This panel closes the front of a bench evaporator's lift-off hood and carries its screen and eight control knobs; 100 are needed a year, for a room with acid vapour. With x from the centre, y rearward from the foremost edge and z from the bench, it fits between side walls 597 mm apart whose outline runs from the deck (y 180, z 263) to a brow (y 0, z 225, rounded 6 mm) and down to the seam with the lower housing (y 24, z 125), and the deck's side edges are rounded 20 mm. It takes a square-cornered screen body of 176 × 126 mm centred 90 mm up the slope, eight potentiometers with M7 bushes at x = ±40, ±72, ±104 and ±136, 19 mm up from the seam, an M4 earth stud at x 250, y 36, and half of a plug connector at x 200, y 54, whose 42 × 10 mm nose floats 2 mm between studs 64 mm apart.

One sheet can follow the whole outline, so I laser-cut and fold it from 1.5 mm DC01, weld it into the hood and powder coat it against the vapour. It needs only two bends: the brow, 4.5 mm inside so that the outside is 6 mm, and the seam, 1.5 mm inside.

The seam bend gives a 20 mm flange, which stiffens the lower edge and holds the earth stud. The connector lies too far back for that flange, so a tongue 84 mm wide stands out from it and reaches y 70. Its window is 46 × 14 mm, the nose plus 2 mm of float all round.

The upper corners are cut to quarter ellipses, because a sloping sheet meets the deck's rounded edges at an angle. The screen opening is 177 × 127 mm, 0.5 mm clear on each side. Its corners have a radius of 1 mm, which clears the body's square corners by 0.29 mm; a radius of 2 mm would cut 0.12 mm into them, and the screen would not go in. The potentiometer holes are 7.3 mm.

CAD program (build123d, mm):

```python
"""Hood front."""

from build123d import *

WIDTH = 600
SHEET, SHEET_R = 1.5, 1.5  # outer sheet and its inside bend radius
INNER = WIDTH / 2 - SHEET
Z_SEAM = 125
Z_BROW = 225
Z_DECK = 263
Y_BAND = 24
Y_DECK = 180
HOOD_R = 20
BROW_R = 6
RETURN = 20  # flanges that meet at the front seam
SCREEN_UP = 90
SCREEN_BODY = (176, 126, 28)
KNOB_FIRST, KNOB_PITCH = 40, 32
KNOBS_X = sorted(side * (KNOB_FIRST + k * KNOB_PITCH) for side in (-1, 1) for k in range(4))
KNOB_ROW = 19  # up the sheet from the seam
POT_HOLE = 7.3
DRAWER_AT, DRAWER_TONGUE, DRAWER_FLOAT = (200, 54), (84, 32), 2
DRAWER_NOSE = (42, 10, 11)
DRAWER_STUDS = [(-32, 0), (32, 0)]
HOOD_STUD = (250, 36)
LEFT = (-1, 0, 0)
RIGHT = (1, 0, 0)
SLOPE = Plane((0, 0, Z_BROW), RIGHT, (0, Z_BROW - Z_DECK, Y_DECK))
FASCIA = Plane((0, Y_BAND, Z_SEAM), RIGHT, (0, Z_SEAM - Z_BROW, -Y_BAND))
CORNER = 3


def folded(points, t, radii):
    """The section of a folded sheet. One face runs through the points and the metal lies to its left; the radii are inside ones."""
    near = [Vector(p) for p in points]
    ways = [(b - a).normalized() for a, b in zip(near, near[1:])]
    left = [Vector(-w.Y, w.X) for w in ways]
    mitres = [left[0], *[(a + b) / (1 + a.dot(b)) for a, b in zip(left, left[1:])], left[-1]]
    far = [p + m * t for p, m in zip(near, mitres)]
    with BuildSketch() as section:
        Polygon(*near, *far[::-1], align=None)
        for k, r in enumerate(radii, 1):
            inside, outside = (far[k], near[k]) if ways[k - 1].cross(ways[k]).Z > 0 else (near[k], far[k])
            fillet(section.vertices().sort_by_distance(outside)[0], r + t)
            fillet(section.vertices().sort_by_distance(inside)[0], r)
    return section.sketch


def mitred_end(radius, sine):
    """What a slanted front panel loses where it meets the deck's rounded edges: all beyond two quarter ellipses."""
    reach = radius / sine
    with BuildSketch() as waste:
        with Locations((0, reach)):
            Rectangle(2 * WIDTH, 2 * reach, align=(Align.CENTER, Align.MAX))
            Rectangle(WIDTH - 2 * radius, 2 * (reach - SHEET * sine), mode=Mode.SUBTRACT)
            with GridLocations(WIDTH - 2 * radius, 0, 2, 1):
                Ellipse(radius - SHEET, reach - SHEET * sine, mode=Mode.SUBTRACT)
    return waste.sketch


def circles(*rows):
    """Holes, as rows of a diameter and its centres."""
    with BuildSketch() as holes:
        for d, centres in rows:
            with Locations(*centres):
                Circle(d / 2)
    return holes.sketch


def drawer_tongue():
    """Stands out from a flange of the front seam, and carries half of the hood's connector"""
    with BuildSketch() as tongue:
        with Locations(DRAWER_AT):
            Rectangle(*DRAWER_TONGUE)
            fillet(tongue.vertices().group_by(Axis.Y)[-1], CORNER)
            RectangleRounded(*[side + 2 * DRAWER_FLOAT for side in DRAWER_NOSE[:2]], 1, mode=Mode.SUBTRACT)
            add(circles((3, DRAWER_STUDS)), mode=Mode.SUBTRACT)
    return tongue.sketch


section = folded([(Y_DECK, Z_DECK), (0, Z_BROW), (Y_BAND, Z_SEAM), (Y_BAND + RETURN, Z_SEAM)], SHEET, [BROW_R - SHEET, SHEET_R])
deck_edge = Plane((0, Y_DECK, Z_DECK), LEFT, SLOPE.z_dir)
with BuildPart() as front:
    extrude(Plane.YZ * section, amount=INNER, both=True)
    extrude(deck_edge * mitred_end(HOOD_R, SLOPE.y_dir.Z), amount=2 * SHEET, both=True, mode=Mode.SUBTRACT)
    with BuildSketch(SLOPE):
        with Locations((0, SCREEN_UP)):
            RectangleRounded(SCREEN_BODY[0] + 1, SCREEN_BODY[1] + 1, 1)  # clears the body's square corners
    extrude(amount=-SHEET, mode=Mode.SUBTRACT)
    extrude(FASCIA * circles((POT_HOLE, [(x, KNOB_ROW) for x in KNOBS_X])), amount=-SHEET, mode=Mode.SUBTRACT)
    extrude(Plane.XY.offset(Z_SEAM) * circles((4, [HOOD_STUD])), amount=SHEET, mode=Mode.SUBTRACT)  # earth stud
    extrude(Plane.XY.offset(Z_SEAM) * drawer_tongue(), amount=SHEET)

result = front.part
```
